An aileron is needed for the left wing of a small electric aircraft, 1,000 a year. Measure from a point on the hinge line at the drive end, with z running outboard, in mm.

1. It completes the wing's section to z 445. The trailing edge is about 54 behind the hinge line at the root and 31 at the end; the wing is 16 thick at the hinge line at the root and 11 at the end.
2. It turns 22° up and 28° down, and the fixed wing's rear face is 0.6 ahead of the hinge line.
3. A torque tube, 5 in diameter, lies parallel to the hinge line and 7 behind it, from z 12.2 to 437. It comes cross-drilled, so that the hinge shanks pass through it.
4. A drive horn sits on the root: a plate ending at z 6.7, a boss to z 12.2 that reaches 10.5 behind the hinge line, and a 3 mm peg 20 behind it, to z 18.7.
5. Hinge shanks, 2.6 thick, reach 17 aft at z 150, 283 and 415.
6. Drive torque is about 0.09 N m.

The tube takes the torque along the span, which leaves the aileron to be light and hold its section. Bead foam, moulded solid, does that; its trailing edge is 3 mm thick so that the beads fill it.

The nose starts 0.6 mm behind the hinge line and is bevelled by 31° on both faces, 3° more than the larger throw.

A 5.1 mm groove, open toward the hinge, runs the whole length, so the tube is pressed in sideways with glue and not threaded down a deep hole. At the thin outer end it still leaves about 2 mm of foam above and below. The groove is cut after moulding.

Before that, the piece is drilled in a jig for the three hinge shanks, which cross the groove. Notches 6 mm wide, reaching 5 mm behind the hinge line, clear their knuckles. The root is relieved round the horn's boss, and a 3.1 mm hole takes its peg.

CAD program (CadQuery, mm):

```python
"""Left aileron."""

import math
import cadquery as cq

HALF_SPAN = 1090
JOINT_X = 450
LE_Y, LE_Z, CHORD, INCIDENCE = 352, 204, 258, 2.9
TIP_LE_Y, TIP_LE_Z, TIP_CHORD, TIP_INCIDENCE = 358, 205, 190, 0
WING_THICK, WING_CAMBER = 0.12, 0.04  # NACA 4412
TRAILING_EDGE = 3  # the least that the foam fills
TIP_ROUND = 24
WEB = 2.5
GLUE = 0.05
AILERON_HINGE = ((JOINT_X, 556), (895, 536))
AILERON_HINGES_X = (600, 733, 865)
HINGE_GAP, BEVEL = 0.6, 31
HINGE_SHANK, HINGE_REACH, HINGE_NOTCH = 2.6, 17, (10, 6)
SERVO_BACK = 1.2  # mouth of the servo box behind the joint
SURFACE_Z = 6.7
STUD_ARM = 7
PEG_ARM = 20
HORN_REACH = 12
HORN_BOSS = (7, 12.2)
TORQUE_TUBE = (5, 4)


def between(a, b, t):
    return a + (b - a) * t


def foil_line(s, thick, camber):
    """Camber and half thickness of a four-digit section at the share s of its chord."""
    rise = camber * ((0.8 * s - s * s) / 0.16 if s < 0.4 else (0.2 + 0.8 * s - s * s) / 0.36)
    return rise, 5 * thick * (0.2969 * math.sqrt(s) - 0.126 * s - 0.3516 * s ** 2 + 0.2843 * s ** 3 - 0.1036 * s ** 4)


def foil_points(lead, height, chord, incidence):
    """(aft, up) from the upper trailing edge round the nose to the lower one."""
    cos, sin = math.cos(math.radians(incidence)), math.sin(math.radians(incidence))
    points = []
    for k in range(-12, 13):
        turn = k * math.pi / 12
        s = 1 - math.cos(turn / 2)
        rise, half = foil_line(s, WING_THICK, WING_CAMBER)
        aft = s * chord
        up = rise * chord - math.copysign(half * chord + s * TRAILING_EDGE / 2, turn)
        points.append((lead + aft * cos + up * sin, height - aft * sin + up * cos))
    return points


def wing_station(x):
    """Leading edge, its height, chord and incidence at x."""
    t = (x - JOINT_X) / (HALF_SPAN - JOINT_X)
    return between(LE_Y, TIP_LE_Y, t), between(LE_Z, TIP_LE_Z, t), between(CHORD, TIP_CHORD, t), between(INCIDENCE, TIP_INCIDENCE, t)


def wing_middle(x, y):
    """Height of the wing's middle."""
    lead, height, chord, incidence = wing_station(x)
    rise, _ = foil_line((y - lead) / chord, WING_THICK, WING_CAMBER)
    return height + rise * chord - (y - lead) * math.tan(math.radians(incidence))


def wing_section(x):
    points = [cq.Vector(x, y, z) for y, z in foil_points(*wing_station(x))]
    foil = cq.Edge.makeSpline(points, parameters=[float(k) for k in range(len(points))])
    return cq.Wire.assembleEdges([foil, cq.Edge.makeLine(points[-1], points[0])])


def servo_plane():
    """The servo and its surface: z along the hinge, away from the servo; x toward the trailing edge."""
    a, b = (cq.Vector(x, y, wing_middle(x, y)) for x, y in AILERON_HINGE)
    along = (b - a).normalized()
    chord = cq.Vector(0, 30, wing_middle(JOINT_X, a.y + 30) - a.z)
    return cq.Plane(origin=a - along * SERVO_BACK, xDir=chord - along * chord.dot(along), normal=along)


AILERON_END = AILERON_HINGE[1][0] - JOINT_X
AILERON_HINGES = [x - JOINT_X for x in AILERON_HINGES_X]

# The wing's skin, in the servo's axes
skin = cq.Solid.makeLoft([wing_section(JOINT_X + WEB), wing_section(HALF_SPAN - TIP_ROUND)], True)
skin = skin.moved(cq.Location(servo_plane()).inverse)

# The aileron, with a bevelled nose
run = 19 * math.tan(math.radians(BEVEL))
surface = (
    cq.Workplane("XY", origin=(0, 0, SURFACE_Z))
    .polyline([(HINGE_GAP, 1), (HINGE_GAP, -1), (HINGE_GAP + run, -20), (80, -20), (80, 20), (HINGE_GAP + run, 20)])
    .close()
    .extrude(AILERON_END - SURFACE_Z)
    .intersect(cq.Workplane(obj=skin))
)

# Open toward the hinge, for the torque tube
groove_width = TORQUE_TUBE[0] + 2 * GLUE
groove = (
    cq.Workplane("XY")
    .center(STUD_ARM - 20, 0)
    .slot2D(40 + groove_width, groove_width)
    .extrude(AILERON_END + 5)
)

# Notch and hole for each hinge point
notches = (
    cq.Workplane("XY")
    .pushPoints([(0, 0, z) for z in AILERON_HINGES])
    .box(HINGE_NOTCH[0], 40, HINGE_NOTCH[1])
)
shanks = (
    cq.Workplane("YZ")
    .pushPoints([(0, z) for z in AILERON_HINGES])
    .circle(HINGE_SHANK / 2 + GLUE)
    .extrude(HINGE_REACH + 1)
)

# for the drive horn
horn = (
    cq.Workplane("XY", origin=(-1, 0, 0))
    .box(STUD_ARM + HORN_BOSS[0] / 2 + 0.2 + 1, 40, HORN_BOSS[1] + 0.1, centered=(False, True, False))
)
peg = cq.Workplane("XY").center(PEG_ARM, 0).circle(3.1 / 2).extrude(SURFACE_Z + HORN_REACH + 1)

result = surface.cut(groove).cut(notches).cut(shanks).cut(horn).cut(peg)
```
